The rod of a 20 mm bore air cylinder carries a guided load at its tip and a piston at its other end. Distances are from the tip, with the rod retracted.

- Load: M8 x 1.25 female, needing 12 mm of thread beyond a 5 mm lock nut. A spanner must hold the rod while that nut is tightened.
- Cylinder nose: its face is at 26 mm, the seal's dust lip at 28.4 mm, and an 8 H7 bush runs from 32.5 to 40.5 mm.
- The lip must always lie on a full round. A new seal is slid on over the tip, on a thin fitting sleeve (8 mm inside, 8.3 mm outside) that covers the thread and flats.
- Piston: front face at 262.75 mm, with an 8 mm pilot bore 2.5 mm deep, then M6 for 12.5 mm.
- Thrust is up to 314 N. Each blow on the front stop pulls on the piston joint with up to 1.2 kN.
- Greased, up to 750 mm/s, damp air.

Sliding in a bush and a rubber seal in damp air calls for a hard, smooth skin. The rod is C45 bar, turned and threaded at both ends, milled, ground to 7.92 mm and hard chromed. With 20 microns of chrome it measures 7.96 mm and has 0.04 mm of play in the bush.

The M8 end has 19.2 mm of thread, which leaves about 14 mm beyond the lock nut. Two flats, 6 mm across and 5 mm long, end 0.5 mm outside the nose, where a spanner can reach them. They run out in 30 degree ramps that a new seal can pass, and these end 1.2 mm before the dust lip. A full blow presses the rear bumper in by about 1 mm and takes the rod with it, which leaves 0.2 mm. That is too little: with tolerances the travel can be up to 0.9 mm longer than the 200.5 mm drawn, which can bring the ramps under the lip. ROD_END_L must therefore come down from 20.5 to 19 mm. Thread and flats then end 1.5 mm nearer the tip, which leaves 0.2 + 1.5 - 0.9 = 0.8 mm at the lip and still 12.7 mm of thread beyond the lock nut.

At the piston, the shank enters the pilot and shoulders on its floor, with a 12 mm M6 stud beyond. The stud's neck is 4.6 mm, so 1.2 kN makes 1,200 / 16.6 = 72 MPa. Its corners have 0.5 mm radii because that load repeats.

The model, in build123d:

```python
"""Piston rod. Tip on z = 0."""

from math import radians, tan
from build123d import *

ROD_D = 8  # the end is M8 x 1.25 (ISO 261)
STROKE = 200
TRAVEL = STROKE + 0.5  # bumper to bumper: 200 +1.4/0 whatever the tolerances
EDGE = 0.3  # broken edges and small lead-ins
SEAL_LEAD_L = 0.6  # lead-in that a seal passes
COVER_L = 15
SPIGOT_L = 7
COVER_END = COVER_L + SPIGOT_L
BUMPER_PROUD = 1.25  # 0.27 J at 10 bar presses 95 Shore A urethane in by about 1
PILOT_L = 2.5  # centres the piston on the rod
ROD_GROUND_D = ROD_D - 0.08  # 0.04 of play in the fitted bushing under 20 microns of chrome
ROD_OUT = 39  # tip to mounting shoulder, retracted
ROD_END_L = 20.5
ROD_TIP_CHAMFER = 0.8
ROD_RELIEF_D = 6.2
ROD_RELIEF_W = 1.3
ROD_AF = 6
ROD_FLAT_L = 5
ROD_RAMP = 30  # degrees; the flats run out gently, since the seal passes them
STUD_D = 6  # M6 into the piston
STUD_L = 12
STUD_CHAMFER = 0.7
STUD_RELIEF_D = 4.6
STUD_RELIEF_W = 2
STUD_RELIEF_R = 0.5  # every blow on the front bumper goes through this neck
PISTON_AT = COVER_END + BUMPER_PROUD + TRAVEL
ROD_SHOULDER = ROD_OUT + PISTON_AT + PILOT_L
ROD_L = ROD_SHOULDER + STUD_L


def half_section(*points):
    """A face to revolve about Z, from (radius, z) corners."""
    with BuildSketch(Plane.XZ) as section:
        with BuildLine():
            Polyline(*points, close=True)
        make_face()
    return section.sketch


def ring_section(inner_d, outer_d, start, width):
    """The rectangular section of a ring or groove."""
    return half_section((inner_d / 2, start), (outer_d / 2, start), (outer_d / 2, start + width), (inner_d / 2, start + width))


end, shank, stud, flat = ROD_D / 2, ROD_GROUND_D / 2, STUD_D / 2, ROD_AF / 2
ramp_at, ramp_l = ROD_END_L + ROD_FLAT_L, (end - flat) / tan(radians(ROD_RAMP))
with BuildPart() as rod:
    revolve(half_section((0, 0), (end - ROD_TIP_CHAMFER, 0), (end, ROD_TIP_CHAMFER), (end, ROD_END_L), (0, ROD_END_L)), Axis.Z)
    revolve(half_section((0, ROD_END_L), (shank - EDGE, ROD_END_L), (shank, ROD_END_L + SEAL_LEAD_L),
                         (shank, ROD_SHOULDER - EDGE), (shank - EDGE, ROD_SHOULDER), (0, ROD_SHOULDER)), Axis.Z)
    revolve(half_section((0, ROD_SHOULDER), (stud, ROD_SHOULDER), (stud, ROD_L - STUD_CHAMFER), (stud - STUD_CHAMFER, ROD_L), (0, ROD_L)), Axis.Z)
    # Thread reliefs
    revolve(ring_section(ROD_RELIEF_D, ROD_D, ROD_END_L - ROD_RELIEF_W, ROD_RELIEF_W), Axis.Z, mode=Mode.SUBTRACT)
    with BuildSketch(Plane.XZ):
        with Locations((STUD_RELIEF_D / 2, ROD_SHOULDER)):
            RectangleRounded(stud, STUD_RELIEF_W, STUD_RELIEF_R, align=Align.MIN)
    revolve(axis=Axis.Z, mode=Mode.SUBTRACT)
    # Spanner flats
    with BuildSketch(Plane.XZ):
        Polygon((flat, ROD_END_L), (end, ROD_END_L), (end, ramp_at + ramp_l), (flat, ramp_at), align=None)
        mirror(about=Plane.YZ)
    extrude(amount=end, both=True, mode=Mode.SUBTRACT)

result = rod.part
```
